Background: a keyed pinion on a servo motor's shaft drives a robot's base joint. This part keeps the pinion from creeping off.
- Shaft: Ø22, with an M8 thread in its end. The end lies 1 mm below the pinion's outer face.
- Pinion: bore 22 with a 0.5 chamfer; root of the teeth at Ø48.7. A larger gear meshes with it.
- From the pinion's face to the floor of the cast gear room there are 14 mm, and the M8 cap screw's head takes 8 of them.
- Spur teeth, so no steady thrust; only vibration and reversing. It runs in grease.
- 200 needed each year.

The pinion puts hardly any load on it; the screw's own pull is what counts. A plain disc laser-cut from S235 will do, tumbled and blackened, as long as the screw is tightened to 8 N m and no more.

Its diameter has to bridge the chamfered bore, 23 across, and stay inside the tooth roots at 48.7. At Ø32 it bears on a ring 4.5 wide and keeps well away from the mesh. Because the shaft ends 1 mm short, the disc presses on the pinion and not on the shaft.

The thickness follows from the room: 14 − 8 leaves 6 for disc and clearance. I take 4, so the screw's head passes the casting with 2 mm to spare. The hole is 9, a plain clearance for M8. A countersink would save height, but it isn't needed and would be one more operation.

The screw bends the disc between the edge of the bore, at radius 11.5, and the seat of its head, at about 5.5. Across the hole the moment is F × 6 / π, and the section is (32 − 9) × 4² / 6 = 61 mm³. At the 25 N m usual for an M8 of class 8.8, F is about 25 / (0.2 × 0.008) = 15 600 N. That gives 490 N/mm², and S235 yields at 235: the disc would dish. At 8 N m, F is 5000 N and the stress 156 N/mm². That is still plenty to hold the pinion, and thread lock keeps the screw from working loose.

CAD program (FreeCAD, mm):

```python
"""J1 end plate."""

import FreeCAD as App
import Part
from FreeCAD import Vector

CLEARANCE = {3: 3.4, 4: 4.5, 5: 5.5, 6: 6.6, 8: 9, 10: 11, 12: 13.5, 16: 18}
THICKNESS = 4
RADIUS = 16

# holds the pinion on the motor's shaft
plate = Part.makeCylinder(RADIUS, THICKNESS)
hole = Part.makeCylinder(CLEARANCE[8] / 2, THICKNESS + 2, Vector(0, 0, -1))

result = plate.cut(hole)
Part.show(result)
```
